Inside a hand coffee grinder's thin steel body, this part holds the fixed burr ring and the crankshaft in line and lets beans fall between them. Heights are from the ring's lower face. The body's bore is 47 mm down to 21.2 mm, where a 45-degree shoulder leads to a 45.2 mm neck; two opposite dents in the neck reach in to 21.1 mm radius, with noses of 2.5 mm radius and tops at 19.5 mm. The ring is 16 mm high, with a 25-degree seating cone 36 mm wide at its foot, a 33.2 mm barrel and four 4 mm keys out to 18 mm radius. A separate ring, turned a quarter by hand, clamps it from below. The 6.94 mm shaft hangs on a washer at 62.5 mm, and a spring's washer bears upward at 24 mm. The moving burr at height 0 may wander 0.15 mm from play. Torque reaches 4 N m; the mill is rinsed with water. 30,000 a year.

One piece has to line up seat and shaft, so I mould both in food-grade acetal, which also serves as the bearing. The 7 mm bore is reamed true to the seat after moulding. The hub fills the whole 38.5 mm between the washers: the shaft's play at height 0 is then 0.03 + 0.06 x 24 / 38.5 = 0.07 mm, which leaves room for the burr's own fit.

Four tall spokes, 2.4 mm thick at the foot and drafted to about 1.5 mm at the top, tie the hub to a sleeve. They leave about 15 mm between hub and wall for beans. The sleeve is 0.2 mm oversize on diameter, so it presses into the bore and leaves no slit for grounds.

The pocket copies the ring's cone without play and gives its barrel and keys 0.3 mm. At 4 N m each key carries about 58 N, some 3.5 MPa on the acetal. Two grooved pads take the body's dents. At the foot, two helical lugs with a 6 mm lead rise at under 3 degrees, so the clamping ring cannot unwind by itself.

The part in CadQuery (millimetres):

```python
"""Carrier."""

from math import radians, sin, tan
import cadquery as cq

BODY_D = 48
CUP_H = 69.5
WALL = 0.5
NECK_D = 46.2
OVERLAP = 15
SHOULDER_ANGLE = 45
DENTS, DENT_R, DENT_DEPTH, DENT_TO = 2, 2, 1.5, 11.5  # inward ribs of the neck that key the carrier
EDGE = 0.5
RING_D = 36
BURR_H = 16
SEAT_H, SEAT_ANGLE = 3, 25  # the cone at the ring's foot, which centres it without play and lets go by itself
RING_KEYS, RING_KEY_W = 4, 4
DRAFT, MOULD_WALL, MOULD_PLAY, POCKET_PLAY = 0.6, 2, 0.2, 0.3
POCKET_R, POCKET_FROM, THROAT_R, THROAT_H = 19.5, 0.5, 15.5, 17
SLEEVE_TO, PRESS = 46, 0.2  # the sleeve is tight in the body all round and over its whole height
PAD_W, PAD_FROM = 9, 7.5  # grooved pads that take the body's dents
HUB_D, HUB_FROM, HUB_TO, SPOKES, SPOKE_T = 12, 24, 62.5, 4, 2.4
BORE = 7  # reamed in the hub
LOCK_TOP = 5
RAMPS, RAMP_L, RAMP_W, RAMP_Z = 2, 23, 1.1, 2.5  # bayonet lugs on the pocket
LOCK_LEAD = 6
TAPER, SHOULDER_SLOPE = tan(radians(DRAFT)), tan(radians(SHOULDER_ANGLE))
INSIDE_R = BODY_D / 2 - WALL
RING_R = RING_D / 2 - SEAT_H * tan(radians(SEAT_ANGLE))
HUB_FOOT_R = HUB_D / 2 + (HUB_TO - HUB_FROM) * TAPER
BODY_Z = CUP_H - OVERLAP
OUTLET_Z = BODY_Z - EDGE - LOCK_TOP


def dents(inset):
    places = cq.Workplane(origin=(0, 0, DENT_TO)).polarArray(NECK_D / 2 - DENT_DEPTH + DENT_R, 90, 360, DENTS)
    ribs = places.circle(DENT_R + inset).extrude(-DENT_TO)
    return ribs.union(places.sphere(DENT_R + inset, combine=False))


def ring_form(play):
    """The outer burr's outside or, with play everywhere but at the seat, its pocket."""
    r, key_r, high = RING_R + play / 2, (RING_D + play) / 2, BURR_H + play
    form = cq.Workplane(obj=cq.Solid.makeCone(r, r - high * TAPER, high)).union(
        cq.Workplane(obj=cq.Solid.makeCone(RING_D / 2, RING_D / 2 - high * tan(radians(SEAT_ANGLE)), high))
    )
    outline = cq.Sketch().rect(2 * key_r, RING_KEY_W + play).vertices().fillet(EDGE / 2)
    keys = cq.Workplane().placeSketch(outline).extrude(high, taper=DRAFT)
    for i in range(RING_KEYS // 2):
        form = form.union(keys.rotate((0, 0, 0), (0, 0, 1), i * 360 / RING_KEYS))
    return form


def under_ramps(inner_r, outer_r):
    """What lies under the bayonet's ramps, between two radii."""
    helix = cq.Wire.makeHelix(LOCK_LEAD, LOCK_LEAD / 4, POCKET_R, lefthand=True)
    ramp = (
        cq.Workplane("XZ")
        .moveTo(inner_r, RAMP_Z - LOCK_LEAD / 8 - 2 * LOCK_TOP)
        .rect(outer_r - inner_r, 2 * LOCK_TOP, centered=False)
        .sweep(cq.Workplane(obj=helix), isFrenet=True)
    )
    ramps = ramp.rotate((0, 0, 0), (0, 0, 1), 135)
    for i in range(1, RAMPS):
        ramps = ramps.union(ramp.rotate((0, 0, 0), (0, 0, 1), 135 + i * 360 / RAMPS))
    return ramps.intersect(cq.Workplane().box(RAMP_L, BODY_D, BODY_D))


sleeve_r, inner_r = INSIDE_R + PRESS / 2, INSIDE_R - MOULD_WALL
shoulder = CUP_H - OUTLET_Z + WALL / sin(radians(SHOULDER_ANGLE))  # where the body's bore ends
low, high = ((r, shoulder + (r - INSIDE_R) / SHOULDER_SLOPE) for r in (POCKET_R, sleeve_r))
brim, bevel = THROAT_H + (inner_r - THROAT_R) / SHOULDER_SLOPE, SLEEVE_TO - MOULD_WALL

spokes = (
    cq.Workplane(origin=(0, 0, THROAT_H))
    .polarArray(BORE / 2, 180 / SPOKES, 360, SPOKES)
    .rect(sleeve_r, SPOKE_T, centered=(False, True))
    .extrude(HUB_TO - THROAT_H, taper=DRAFT)
    .intersect(
        cq.Workplane("XZ")
        .polyline([(0, HUB_FROM), (HUB_FOOT_R, HUB_FROM), (THROAT_R, THROAT_H), (INSIDE_R - EDGE, brim),
                   (INSIDE_R - EDGE, SLEEVE_TO), (HUB_D / 2 - EDGE, HUB_TO), (0, HUB_TO)])
        .close()
        .revolve()
    )
)

outside = (
    cq.Workplane("XZ")
    .polyline([(0, 0), (POCKET_R, 0), low, high, (sleeve_r, SLEEVE_TO), (0, SLEEVE_TO)])
    .close()
    .revolve()
    .edges("%CIRCLE")
    .edges(">>Z[1] or >>Z[2]")
    .fillet(MOULD_WALL - EDGE)
)
funnel = (
    cq.Workplane("XZ")
    .polyline([(0, BURR_H), (THROAT_R, BURR_H), (THROAT_R, THROAT_H), (inner_r, brim),
               (inner_r + (bevel - brim) * TAPER, bevel), (INSIDE_R - EDGE, SLEEVE_TO), (0, SLEEVE_TO)])
    .close()
    .revolve()
    .edges("%CIRCLE")
    .edges(">>Z[2]")
    .fillet(MOULD_WALL)
)
pads = (
    cq.Workplane(origin=(0, 0, PAD_FROM))
    .circle(NECK_D / 2 - WALL - MOULD_PLAY / 2)
    .extrude(shoulder - PAD_FROM)
    .intersect(cq.Workplane().box(PAD_W, BODY_D, BODY_D))
)
below = cq.Workplane(origin=(0, 0, POCKET_FROM)).rect(2 * BODY_D, 2 * BODY_D).extrude(-BODY_D)
hub = cq.Workplane(obj=cq.Solid.makeCone(HUB_FOOT_R, HUB_D / 2, HUB_TO - HUB_FROM, cq.Vector(0, 0, HUB_FROM)))

result = (
    outside
    .union(pads)
    .cut(dents(WALL).translate((0, 0, BODY_Z - OUTLET_Z)))
    .union(under_ramps(POCKET_R - EDGE, POCKET_R + RAMP_W))
    .cut(below)
    .cut(ring_form(POCKET_PLAY))
    .cut(funnel)
    .union(spokes)
    .union(hub)
    .cut(cq.Workplane().circle(BORE / 2).extrude(HUB_TO))
)
```
